The job is a gear wheel that passes 0.71 N m to the pinion it sits on, in a small greased servo. Let z = 0 be the pinion's shoulder, with the wheel above it.

The pinion offers a stub 2.15 mm long. It has 16 teeth of module 0.5 and shift +0.4, turned down to 7.9 mm. From the shoulder to z = 0.9 it is a ground seat of 8.33 mm instead, tapering to 7.9 mm at z = 1.1.

The driver has 10 teeth of module 0.4, 20° pressure angle and shift +0.5, on an axis 9.6 mm away. Its teeth run from z = −0.3 to 2.2, and the tooth force reaches 94 N at stall. Speed is up to 230 rpm, in both directions.

Fixed parts of the housing come within 8.15 mm of your axis beside the wheel, and from z = 2.25 up a bearing boss reaches over it, to 5.3 mm from the axis. The output wheel turns below z = −0.35, and the side of its shaft passes 7.95 mm from your axis. We build 20,000 servos a year with one wheel each.

The centres fix 38 teeth with a shift of −0.5, 15.6 mm over the tips, which clears the output shaft by 0.15 mm and the housing by 0.35 mm. The face is 2.0 mm, inside the driver's length and 0.25 mm below the bearing boss.

Ten small teeth pushing with 94 N call for a hard flank, so the wheel is 16MnCr5: turned, broached, hobbed and case-hardened 0.08 mm deep.

The quench moves a broached bore, so I do not let the spline centre the wheel. After hardening, a round seat of 8.30 mm is ground 1.1 mm deep, and it presses on the stub by 0.03 mm. The broached teeth behind it only carry the torque. They clear the stub's tips by 0.1 mm a side and have 0.02 mm of play on the flanks, so they cannot fight the seat.

Both faces are ground as well. A small lead-in starts the seat, and another guides the stub's teeth into the spline.

CAD program (build123d, mm):

```python
"""Third wheel, drawn upside down: its face at z = 2, where the seat opens, lies on the pinion's shoulder."""

import math
from collections import namedtuple
from build123d import *

Gear = namedtuple("Gear", "module teeth shift addendum thinning")
THIRD_WHEEL = Gear(0.4, 38, -0.5, 1, 0.02)
THIRD_PINION = Gear(0.5, 16, 0.4, 0.9, 0.01)
PRESSURE_ANGLE = 20
Stub = namedtuple("Stub", "d bore length seat", defaults=[None])
THIRD_STUB = Stub(7.9, 7.3, 2.15, 8.3)
STUB_PRESS = 0.03
STUB_FLANK_PLAY = 0.02
STUB_TIP_PLAY = 0.2
STUB_MOUTH = 0.1
WHEEL_SEAT_L = 1.1
THIRD_FACE = 2
TAPER = 0.15


def polar(r, degrees):
    return r * math.cos(math.radians(degrees)), r * math.sin(math.radians(degrees))


def tip_d(gear):
    return gear.module * (gear.teeth + 2 * gear.addendum + 2 * gear.shift)


def root_d(gear):
    return gear.module * (gear.teeth - 2.5 + 2 * gear.shift)


def involute_outline(gear, inner_d=None, outer_d=None):
    """Involute teeth between two diameters, the first tooth on +X."""
    angle = math.radians(PRESSURE_ANGLE)
    base = gear.module * gear.teeth / 2 * math.cos(angle)
    root, tip = (inner_d or root_d(gear)) / 2, (outer_d or tip_d(gear)) / 2
    thickness = gear.module * (math.pi / 2 + 2 * gear.shift * math.tan(angle)) - gear.thinning
    foot = max(root, base)
    radii = (foot, (3 * foot + 2 * tip) / 5, tip)
    rolls = [math.acos(base / r) for r in radii]
    halves = [math.degrees(thickness / (gear.module * gear.teeth) + math.tan(angle) - angle - math.tan(a) + a) for a in rolls]
    pitch = 360 / gear.teeth
    with BuildLine(mode=Mode.PRIVATE) as tooth:
        for side in (-1, 1):
            if foot > root:
                Line(polar(root, side * halves[0]), polar(foot, side * halves[0]))
            ThreePointArc(*[polar(r, side * half) for r, half in zip(radii, halves)])
        ThreePointArc(polar(tip, -halves[2]), polar(tip, 0), polar(tip, halves[2]))
        ThreePointArc(polar(root, halves[0]), polar(root, pitch / 2), polar(root, pitch - halves[0]))
    with BuildSketch() as outline:
        make_face([edge.rotate(Axis.Z, k * pitch) for k in range(gear.teeth) for edge in tooth.edges()])
    return outline.sketch


def splined_bore(pinion, stub):
    """The broached bore of a wheel, just free on the flanks of the pinion's stub teeth."""
    outer_d = stub.d + STUB_TIP_PLAY if stub.seat else stub.d - STUB_PRESS
    return involute_outline(pinion._replace(thinning=pinion.thinning - STUB_FLANK_PLAY), stub.bore, outer_d)


def turned(points):
    """A solid of revolution about Z from (radius, z) points."""
    with BuildPart() as body:
        with BuildSketch(Plane.XZ):
            Polygon(*points, align=None)
        revolve(axis=Axis.Z)
    return body.part


def wheel_mouth(stub):
    """The turned way (radius, depth) into a wheel's bore: the ground seat, if it has one, and the lead-in of the spline."""
    r, bore_r = (stub.d + STUB_MOUTH) / 2, stub.bore / 2
    if not stub.seat:
        return [(r, 0), (bore_r, r - bore_r)]
    seat_r = stub.seat / 2
    return [(seat_r + TAPER, 0), (seat_r, TAPER), (seat_r, WHEEL_SEAT_L), (bore_r + TAPER, WHEEL_SEAT_L), (bore_r, WHEEL_SEAT_L + TAPER)]


gear = THIRD_WHEEL
face = THIRD_FACE
mate = THIRD_PINION
stub = THIRD_STUB

mouth = [(r, face - depth) for r, depth in wheel_mouth(stub)]
with BuildPart() as part:
    extrude(involute_outline(gear), amount=face, dir=(0, 0, 1))
    extrude(splined_bore(mate, stub), amount=face, dir=(0, 0, 1), mode=Mode.SUBTRACT)
    add(turned([(0, face), *mouth, (0, mouth[-1][1])]), mode=Mode.SUBTRACT)

result = part.part
```
